At the rear of an aircraft's tail boom one piece must hold the tailplane, the fin above, the skid below and two servos. The boom is a tube of 32 mm outside and 30 mm inside, and its end is the datum. Two 2.9 mm tapping screws enter through it 79 and 91 mm ahead, on one line at 135° from the top, toward the left wing. The servos are 23.5 x 8 x 17 mm. Their shafts stand 24 and 54 mm ahead of the datum, the first pointing toward the left wing and the second up, each case's top 8 mm off the axis. Their 20 mm arms, the first hanging down and the second pointing left, reach out through two slots in the tube, which are open at its end and run 36 and 66 mm ahead of it. Their leads run forward inside the boom. The surfaces are up to 7.2 mm thick. The tailplane's leading edge is 15 mm behind the datum, the others' 20 mm, and all hinge lines lie 88 mm behind. Expect 23 N on the tailplane and 10 N on the fin, 145 mm up. Two a year are enough.

The fin twists the joint with 10 × 0.145 = 1.5 N m. A plug 98 mm long and 29.8 mm across carries the bending inside the boom, and the two screws at about 15 mm radius take the twist, near 50 N each.

The crossing slots and servo beds would be slow to machine, so the piece is printed in ABS with a 20% fill, which also keeps mass off the tail. Each bed is 0.4 mm longer than its servo, with 6 mm of plastic between the two. The boom shuts the servos in once the plug is home. A 9 mm channel leads their wires forward.

Behind the boom the body goes on at 32 mm, as a shoulder against the tube's end, and then tapers to 14 mm. It ends 84 mm behind the datum, ahead of the hinge lines. Slots shaped to the surfaces, 0.2 mm larger all round, align them while their adhesive sets. Only the fin's slot has more room in front: it is cut straight like the skid's, while the fin's leading edge sweeps back 30 mm in 287, so the gap there grows to 1.9 mm at the body's surface and is filled with adhesive.

The model, in build123d:

```python
"""Tail mount. x points to the left wing, y aft along the boom's axis and z up; the datum, the boom's end, is at y = 880."""

import functools
import math
from itertools import accumulate
from build123d import *

GLUE = 0.1  # bond line
ARM_PLANE = 3
SERVO = (23.5, 8, 17, 6)  # length, width, height, shaft from the end
BOOM_D = 32
BOOM_WALL = 1
BOOM_END = 880
TAIL_LE = 895
TAIL_FLANK = 958
TAIL_TE = 1000
TAIL_HALF = 287
TAIL_FOIL, TAIL_EDGE = [(0, 0), (2.5, 1.5), (10, 2.6), (25, 3.3), (48, 3.6), (76, 3.35), (100, 2.8)], 0.7  # per cent of the way to the flat flank, half thickness
FIN_TOP = 287
FIN_LE = (900, 930)
SKID_DEPTH = 85
MOUNT_Y, CONE_Y, CONE_END, CONE_D = 782, 935, 964, 14
MOUNT_SCREW_Y, MOUNT_SCREW_ANGLE = (789, 801), 135  # from the top, toward the left wing
TAIL_SERVO_Y, TAIL_SERVO_TOP = {"elevator": 856, "rudder": 826}, 8
ADD = Mode.ADD
CUT = Mode.SUBTRACT
Y = Vector(0, 1, 0)
Z = Vector(0, 0, 1)


def sin(degrees):
    return math.sin(math.radians(degrees))


def cos(degrees):
    return math.cos(math.radians(degrees))


def outline(points, r=0.0):
    """A polygon whose corners are rounded by r, or by a point's third number."""
    with BuildSketch() as sketch:
        flat = [p[:2] for p in points]
        Polygon(*(flat if sum(a[0] * b[1] - a[1] * b[0] for a, b in zip(flat, flat[1:] + flat[:1])) > 0 else flat[::-1]), align=None)
        for p in points:
            if radius := p[2] if len(p) > 2 else r:
                fillet(sketch.vertices().sort_by_distance((*p[:2], 0))[0], radius)
    return sketch.sketch


def corners(x0, x1, y0, y1):
    return [(x0, y0), (x1, y0), (x1, y1), (x0, y1)]


def prism(shape, z0, z1, on=Plane.XY, r=0.0):
    """A sketch or a list of corners, extruded from z0 to z1 along a plane's normal."""
    return extrude(on.offset(z0) * (outline(shape, r) if isinstance(shape, list) else shape), amount=z1 - z0, dir=on.z_dir, mode=Mode.PRIVATE)


def pad(shape, z0, z1, on=Plane.XY, r=0.0, mode=ADD):
    add(prism(shape, z0, z1, on, r), mode=mode)


def pocket(shape, z0, z1, on=Plane.XY, r=0.0):
    pad(shape, z0, z1, on, r, CUT)


def boss(d, z0, z1, at=(0, 0), on=Plane.XY, mode=ADD):
    add(on.location * Solid.make_cylinder(d / 2, z1 - z0, Plane((*at, z0))), mode=mode)


def bore(d, z0, z1, at=(0, 0), on=Plane.XY):
    boss(d, z0, z1, at, on, CUT)


def turned(profile, at=Location(), mode=ADD):
    """Revolves corners (diameter, z) about Z."""
    add(at * revolve(Plane.XZ * outline([(d / 2, z) for d, z in profile]), Axis.Z, mode=Mode.PRIVATE), mode=mode)


def place(at, z=Z, x=None):
    return Location(Plane(at, z_dir=z) if x is None else Plane(at, x_dir=x, z_dir=z))


FACING = Plane.XZ  # sketches in (x, z), normal toward the nose
TAIL_ARM_X = TAIL_SERVO_TOP + ARM_PLANE
MOUNT_SCREWS = [place((BOOM_D / 2 * sin(MOUNT_SCREW_ANGLE), y, BOOM_D / 2 * cos(MOUNT_SCREW_ANGLE)), (sin(MOUNT_SCREW_ANGLE), 0, cos(MOUNT_SCREW_ANGLE)), Y) for y in MOUNT_SCREW_Y]
TAPPING_PILOT = 2.3


def tail_section(x, front, more=0.0):
    """A symmetric section from its leading edge to the tail's end; its rear flanks are flat."""
    rows = [Vector(x, front - more + (TAIL_FLANK - front + more) * u / 100, h + more * bool(u)) for u, h in TAIL_FOIL]
    end, edges = Vector(x, TAIL_TE, TAIL_EDGE + more), []
    run = [0, *accumulate(math.hypot((b[0] - a[0]) * 0.6, b[1] - a[1]) for a, b in zip(TAIL_FOIL, TAIL_FOIL[1:]))]
    for way in (1, -1):
        flip = lambda p: Vector(p.X, p.Y, way * p.Z)
        edges += [Edge.make_spline([flip(p) for p in rows], [Z * way, flip(end - rows[-1]).normalized() * (TAIL_FLANK - front) / 60], parameters=run, scale=False), Edge.make_line(flip(rows[-1]), flip(end))]
    return Wire([*edges, Edge.make_line(end, (x, TAIL_TE, -end.Z))])


def fin_front(x):
    return FIN_LE[0] + (FIN_LE[1] - FIN_LE[0]) * x / FIN_TOP


@functools.cache
def tail_form(kind, more=0.0):
    ends = {"tailplane": [(x, TAIL_LE) for x in (-TAIL_HALF - 5, TAIL_HALF + 5)], "fin": [(x, fin_front(x)) for x in (0, FIN_TOP + 5)], "skid": [(x, FIN_LE[0]) for x in (0, SKID_DEPTH + 5)]}[kind]
    return Solid.make_loft([tail_section(*end, more) for end in ends], ruled=True)


UPRIGHT, DOWNWARD = Rot(0, -90, 0), Rot(0, 90, 0)  # turn a tail surface from flat into a fin


@functools.cache
def make_tail_mount():
    """Plugs into the boom, beds both tail servos, and takes the tailplane and the fins."""
    plug, aft = BOOM_D - 2 * BOOM_WALL - 0.2, place((0, 0, 0), Y)
    with BuildPart() as part:
        turned([(0, MOUNT_Y), (plug - 2, MOUNT_Y), (plug, MOUNT_Y + 1), (plug, BOOM_END - 1.1), (plug, BOOM_END + GLUE), (BOOM_D, BOOM_END + 1.2), (BOOM_D, CONE_Y), (BOOM_D - 5, CONE_Y + 14), (CONE_D, CONE_END), (0, CONE_END)], aft)
        turned([(0, 867), (plug - 4, 867), (plug - 4, TAIL_LE - 15), (0, TAIL_LE - 2)], aft, CUT)
        for turn, y in ((Location(), TAIL_SERVO_Y["elevator"]), (UPRIGHT, TAIL_SERVO_Y["rudder"])):
            on = Plane(turn * Plane.YZ.location)
            pocket(corners(y - SERVO[0] + SERVO[3] - 0.2, y + SERVO[3] + 0.2, -SERVO[1] / 2 - 0.15, SERVO[1] / 2 + 0.15), TAIL_SERVO_TOP - SERVO[2] - GLUE, 20, on)
            pocket([(y - 6, 4), (y + 6, 4), (y + 12, -16), (y - 12, -16)], TAIL_ARM_X - 1, 20, on)
        bore(9, -868, -MOUNT_Y, (-6, -6), FACING)
        for at in MOUNT_SCREWS:
            bore(TAPPING_PILOT, -11, 0, on=Plane(at))
        add([tail_form("tailplane", 0.2), UPRIGHT * tail_form("skid", 0.2), DOWNWARD * tail_form("skid", 0.2)], mode=CUT)
    return part.part


result = make_tail_mount()
```
